Needed: 1,500 latch pawls a year for a hose reel. Each swings on a steel pin, 11.92 mm in diameter, 110 mm from the spool's axle, with 10.4 mm of room along the pin. It works on a toothed ring on that axle: tooth tips at 88 mm radius, roots at 80 mm, and two gaps at 62 mm. Over the teeth it must lean to either side and never pass its centre; in a gap it must swing through freely. Leaning against a steep tooth face, it carries 330 N as a strut. A tension spring centres it, hooked to a post with an M6 thread that sits in the pawl 24 mm from the pin, on the side away from the axle. Grease, dust and rain are normal.

The reach decides everything. From the pin it is 30 mm to the tooth roots and 48 mm to the gap floor. A tip of 3 mm radius centred 40 mm out reaches 43 mm: too long to pass over the teeth, and 5 mm free in a gap.

Phosphor bronze runs on the steel pin without a bush; the pressure is only 330/(11.92 x 10) = 2.8 MPa. The tapered outline is lost-wax cast at an even 10 mm thickness and tumbled. Only the bore is reamed, to 12 mm, and the post's hole tapped M6.

The eye has a 12 mm radius, which leaves 6 mm of wall. The tail's 7 mm radius leaves 4 mm round the M6 thread. Both flanks are alike, because the pawl latches leaning one way and trails leaning the other.

The part in FreeCAD (millimetres):

```python
"""Pawl."""

from math import acos, cos, degrees, radians, sin
import FreeCAD as App
import Part
from FreeCAD import Vector

PAWL_T = 10
PAWL_EYE_R = 12
PAWL_BORE = 12
PAWL_L, PAWL_TIP_R, PAWL_TAIL, TAIL_R = 40, 3, 24, 7


def polar(r, angle):
    return r * cos(radians(angle)), r * sin(radians(angle))


def flank(reach, end_r):
    """The upper tangent line's points on the eye and on the end circle."""
    side = degrees(acos((PAWL_EYE_R - end_r) / reach))
    (x0, y0), (x1, y1) = polar(PAWL_EYE_R, side), polar(end_r, side)
    return (x0, y0), (reach + x1, y1)


def line(start, end):
    return Part.LineSegment(Vector(*start), Vector(*end)).toShape()


def arc(start, middle, end):
    return Part.Arc(Vector(*start), Vector(*middle), Vector(*end)).toShape()


def pawl_casting():
    """The tip points to -x. Teeth tip it one way to latch and the other way to rewind; the tail's spring centres it."""
    (ax, ay), (tip_x, tip_y) = flank(-PAWL_L, PAWL_TIP_R)
    (bx, by), (tail_x, tail_y) = flank(PAWL_TAIL, TAIL_R)
    outline = Part.Wire([
        line((tip_x, tip_y, 0), (ax, ay, 0)),
        arc((ax, ay, 0), (0, PAWL_EYE_R, 0), (bx, by, 0)),
        line((bx, by, 0), (tail_x, tail_y, 0)),
        arc((tail_x, tail_y, 0), (PAWL_TAIL + TAIL_R, 0, 0), (tail_x, -tail_y, 0)),
        line((tail_x, -tail_y, 0), (bx, -by, 0)),
        arc((bx, -by, 0), (0, -PAWL_EYE_R, 0), (ax, -ay, 0)),
        line((ax, -ay, 0), (tip_x, -tip_y, 0)),
        arc((tip_x, -tip_y, 0), (-PAWL_L - PAWL_TIP_R, 0, 0), (tip_x, tip_y, 0)),
    ])
    return Part.Face(outline).extrude(Vector(0, 0, PAWL_T))


pawl = (
    pawl_casting()
    .cut(Part.makeCylinder(PAWL_BORE / 2, PAWL_T))
    .cut(Part.makeCylinder(3, PAWL_T, Vector(PAWL_TAIL, 0, 0)))
)

result = pawl
Part.show(result)
```
